In an outer-rotor propeller motor, one piece joins the magnet ring to the shaft and closes the top. Datum: the underside of the shaft's head, on the axis; depths run down.

- The head is 45 mm across and must be centred by a 14 mm shaft seat below it, with a 1 mm radius between. Four M5 screws on a 36 mm circle come down through propeller and head and reach 9.5 mm past the datum.
- The magnet ring is 112 mm outside and 106 mm in the bore. Its top edge is 0.5 mm deep, and three 2 mm cross pins enter it 3 mm deep.
- The copper end turns reach up to 8 mm deep, between radii of 34 and 47 mm.
- A spring washer stack on the shaft ends 11 mm deep and must be held down.
- Peak torque is 18 N m at up to 5,500 rpm. The windings need air.
- Six a year.

Ring and shaft must run true to each other, so spigot and shaft bore are turned in one chucking from 6061 bar. The ring slips over a 105.94 mm spigot for bonding. Three pin holes back up the bond: 18 N m at 53 mm radius is 340 N, or about 113 N a pin.

The web's underside is 5.5 mm deep, which leaves 2.5 mm over the end turns. That is thin for M5 threads in aluminium. Inside the coils a 44 mm boss thickens the web, so the screws get 8 mm. A 26 mm hub goes on down to the washers.

The shaft's head sits in a recess 1 mm deep, and a chamfer at the bore clears its radius.

Six curved windows, 14 mm wide, let air through. The spokes between them are 6.2 mm wide and 6.5 mm thick. Each takes 77 N of the torque and bends at about 13 MPa, so the openings cost little strength.

CAD program (build123d, mm):

```python
"""Bell. With its ring and shaft on, it is balanced to G2.5 by epoxy paste in the corner under its rim.
z runs up the axis, and the datum, the underside of the shaft's head, is at z = 72."""

import math
from build123d import *

def sin(degrees):
    return math.sin(math.radians(degrees))


def cos(degrees):
    return math.cos(math.radians(degrees))


MOTOR_D = 112
STATOR_D = 100
STATOR_Z = 20
STATOR_H = 40
STATOR_TOP = STATOR_Z + STATOR_H
PIN_D, PIN_L = 2, 8  # spring pins, which back up the bond between magnet ring and bell
RING_PIN_Z = 69
RING_PIN_HOLE = PIN_L + 1
RING_PINS = (30, 150, 270)
AIR_GAP = 0.5
MAGNET_T = 2.5
RING_BORE = STATOR_D + 2 * (AIR_GAP + MAGNET_T)
RING_SEAT_D = RING_BORE - 0.06  # the ring slips on, is turned until its holes meet the bell's, and is pinned and bonded
RING_TOP = 71.5
SHIM_T = 1
HUB_Z = STATOR_TOP + SHIM_T
BELL_UNDER, BELL_TOP, BELL_CHAMFER = 66.5, 73, 0.5
HUB_D, BOSS_D, BOSS_Z = 26, 44, 64
BELL_WINDOWS, WINDOW_R, WINDOW_W, WINDOW_ARC = 6, 39, 14, 30  # cooling
SEAT_D = 14
COLLAR_D = 45
COLLAR_SUNK, COLLAR_R = 1, 1  # depth of the head in the bell, and the radius under it, which the bell's chamfer clears
COLLAR_Z = BELL_TOP - COLLAR_SUNK
PROP_BOLT_R = 18


def seat(point, normal):
    """A place whose z axis stands out of a face."""
    return Location(Plane(origin=point, z_dir=normal))


def turned(points):
    """Half section of a round piece, as (radius, z)."""
    with BuildSketch(Plane.XZ) as section:
        with BuildLine():
            Polyline(*points, close=True)
        make_face()
    return section.sketch


def ring_pin_seats(radius, longer=0):
    return [seat((radius * cos(a), radius * sin(a), RING_PIN_Z + longer), (cos(a), sin(a), 0)) for a in RING_PINS]


def bell_windows():
    with BuildSketch() as windows:
        for k in range(BELL_WINDOWS):
            with BuildLine(mode=Mode.PRIVATE) as middle:
                CenterArc((0, 0), WINDOW_R, k * 360 / BELL_WINDOWS - WINDOW_ARC / 2, WINDOW_ARC)
            SlotArc(middle.edge(), WINDOW_W)
    return windows.sketch


r_fit, r_out = RING_SEAT_D / 2, MOTOR_D / 2
with BuildPart() as bell:
    revolve(turned([
        (SEAT_D / 2, HUB_Z), (HUB_D / 2, HUB_Z), (HUB_D / 2, BOSS_Z), (BOSS_D / 2, BOSS_Z), (BOSS_D / 2, BELL_UNDER),
        (r_fit - 0.5, BELL_UNDER), (r_fit, BELL_UNDER + 0.5), (r_fit, RING_TOP), (r_out, RING_TOP), (r_out, BELL_TOP - BELL_CHAMFER),
        (r_out - BELL_CHAMFER, BELL_TOP), (COLLAR_D / 2 + 0.25, BELL_TOP), (COLLAR_D / 2 + 0.25, COLLAR_Z),
        (SEAT_D / 2 + COLLAR_R, COLLAR_Z), (SEAT_D / 2, COLLAR_Z - COLLAR_R)]), Axis.Z)
    extrude(bell_windows(), BELL_TOP, mode=Mode.SUBTRACT)
    with PolarLocations(PROP_BOLT_R, 4, 45):
        Hole(5 / 2)
    with Locations(ring_pin_seats(r_out)):
        Hole(PIN_D / 2, RING_PIN_HOLE)

result = bell.part
```
